The back of a wardrobe's wide bay comes in two sheets so that it fits its carton. Design the piece that joins them along their upright seam.

- Sheets: 3 mm thick, with their edges 2 mm apart. They lie against the carcass's rear edges.
- The piece fits between a bottom and a top board 2,009 mm apart.
- A shelf and a cross rail pass in front of the seam. Each has a relief there, 30 mm wide and 1.5 mm deep.
- The sheets are nailed to boards at four levels, no more than 840 mm apart. Between these, the piece must keep both edges in one plane.
- It is seen from inside a white wardrobe.
- The buyer slides the sheets in by hand, without glue. 6,000 a year.

Both edges need holding from front and back, which an H-section does in one piece. Its shape is constant along its length, so I extrude it in white PVC and saw it off; it needs no paint and no fixings.

The slots are 3.4 mm wide, giving a 3 mm sheet 0.4 mm of play for sliding in. The web is 1 mm thick, which leaves 0.5 mm to each sheet in the 2 mm gap. At 15 mm overall width the flanges reach 7 mm from the web and cover 6.5 mm of each sheet.

The flanges are 1 mm thick. With its share of the slot's play, the front one stands 1.2 mm ahead of the sheets and passes the 1.5 mm reliefs. A 2 mm flange would foul them.

The length is 2,006 mm, 1.5 mm short at each end. PVC grows about 0.07 mm per metre and kelvin, so the strip gains 0.14 mm per kelvin. With only 0.5 mm at each end, it would fill the 1 mm of play when 7 K warmer than it was sawn, and on a hot day jam between the boards. The 3 mm of play allows for 21 K.

CAD program (CadQuery, mm):

```python
"""Joining strip."""

import cadquery as cq

HEIGHT = 2200
BOARD = 16
DECK_T = 18
GLIDE_H = 4
STRIP_W, STRIP_WALL, STRIP_SLOT = 15, 1, 3.4  # joining strip of the backs
END_PLAY = 1.5  # at each end of the strip, between bottom and top; PVC grows in the warmth
PLINTH_H = 90
CORNICE_H = 45
BASE_Z, TOP_Z = GLIDE_H + PLINTH_H, HEIGHT - CORNICE_H - BOARD
FRONT_H = TOP_Z - BASE_Z
INNER_H = FRONT_H - 2 * DECK_T

strip_l = INNER_H - 2 * END_PLAY
flange_y = (STRIP_SLOT + STRIP_WALL) / 2

# the web reaches to the middle of both flanges
web = cq.Workplane("XY").box(STRIP_WALL, 2 * flange_y, strip_l)

strip = (
    cq.Workplane("XY")
    .pushPoints([(0, -flange_y), (0, flange_y)])
    .box(STRIP_W, STRIP_WALL, strip_l)
    .union(web)
)

result = strip
```
